For cleaning, a valve's upper disc is lifted 3 mm by its own ring piston. Design that piston, for 800 valves a year.

Heights are from the actuator's underside. The piston works in a 90 mm well, floor at 15 and rim at 33, on a 30 mm shaft. Air at 6 to 8 bar enters the well's side by a 5 mm hole at 18. The shaft's collar, at 61, is pushed down by 1 kN of spring; leave 1 mm free below it, so that the disc seats fully. Above the well the cylinder's bore is 124 mm up to a step at 42.5, whose flat starts at 122 mm and must stop the piston.

A second ring piston rests on yours at 38.5 and slides on a 40 mm hub; its inner seal travels from 46.5 to 54.5. Its air comes from a 4 mm hole in the floor beside the well, at height 33 and 52 mm from the axis, so it has to get past your part.

One turned piece does three jobs here: piston in the well, stop in the cylinder, and guide for the second piston.

At 6 bar it lifts with 0.6 x π(45² - 15²) = 3.4 kN against 1 kN. A 56 mm sole holds the skirt 4.5 mm off the well's floor, so air from the side hole spreads beneath it, and the outer seal stays above that hole.

The flange is 123.6 mm across, with its top at 38.5. It meets the step after 4 mm: 1 mm free, 3 mm of lift. At 8 bar about 3.5 kN bear on it, 16.5 mm outside the skirt. Over 283 mm of circumference that gives 204 N mm per mm, or 49 MPa in 5 mm of 6061-T6. The flange rests 0.5 mm above the floor and 0.2 mm inside the bore, which lets the other piston's air through.

The 40 mm hub ends at 60, past the other seal's travel. Skirt, bore and both seal grooves are cut in one chucking; hard anodising makes the running faces last.

CAD program (CadQuery, mm):

```python
"""Upper lift piston. Floats on the hollow shaft and lifts it by its collar; its flange stops under the cylinder's first step.
z = 0 is the underside of its sole, which rests on the well's floor, 15 above the actuator's underside."""

import cadquery as cq

GROOVE_W = 3.15
GROOVE_DEPTH = 2.2
EDGE = 0.5
LEAD_IN_L = 2.5
LIFT_GAP = 1
ACT_FLOOR = 33
FOOT_BORE = 62
STEM_R = 15
STEM_COLLAR = 61
WELL_R, WELL_FLOOR = 45, 15  # the upper lift piston's cylinder
PISTON_H = 10
PISTON_PLAY = 0.1
UPPER_SOLE = 28
UPPER_SOLE_H = 4.5
LIFT_FLANGE_T = 5
LIFT_FLANGE = ACT_FLOOR + EDGE
LOWER_PISTON = LIFT_FLANGE + LIFT_FLANGE_T
UPPER_LIFT_SEAL = WELL_FLOOR + UPPER_SOLE_H + PISTON_H / 2
UPPER_HUB = 20


def groove(r, floor, z, width):
    """The corners of a groove centred on z; a negative width where the outline runs downward."""
    return (r, z - width / 2), (floor, z - width / 2), (floor, z + width / 2), (r, z + width / 2)


def piston_skirt(bore, z=0, height=PISTON_H):
    """Up a piston's outside, past its seal."""
    r = bore - PISTON_PLAY
    return (r - EDGE, z), (r, z + EDGE), *groove(r, bore - GROOVE_DEPTH, z + height / 2, GROOVE_W)


def piston_bore(shaft, top, seal):
    """Down a ring piston's bore, past its seal."""
    r = shaft + PISTON_PLAY
    return (r + EDGE, top), (r, top - EDGE), *groove(r, shaft + GROOVE_DEPTH, seal, -GROOVE_W), (r, EDGE), (r + EDGE, 0)


flange, back, top = (z - WELL_FLOOR for z in (LIFT_FLANGE, LOWER_PISTON, STEM_COLLAR - LIFT_GAP))
r = FOOT_BORE - 2 * PISTON_PLAY
piston = (
    cq.Workplane("XZ")
    .polyline([
        (UPPER_SOLE, 0), (UPPER_SOLE, UPPER_SOLE_H),
        *piston_skirt(WELL_R, UPPER_SOLE_H), (WELL_R - PISTON_PLAY, flange),
        (r, flange), (r, back), (UPPER_HUB, back),
        (UPPER_HUB, top - LEAD_IN_L), (UPPER_HUB - 0.7, top),
        *piston_bore(STEM_R, top, UPPER_LIFT_SEAL - WELL_FLOOR),
    ])
    .close()
    .revolve(360, (0, 0, 0), (0, 1, 0))
)

result = piston
```
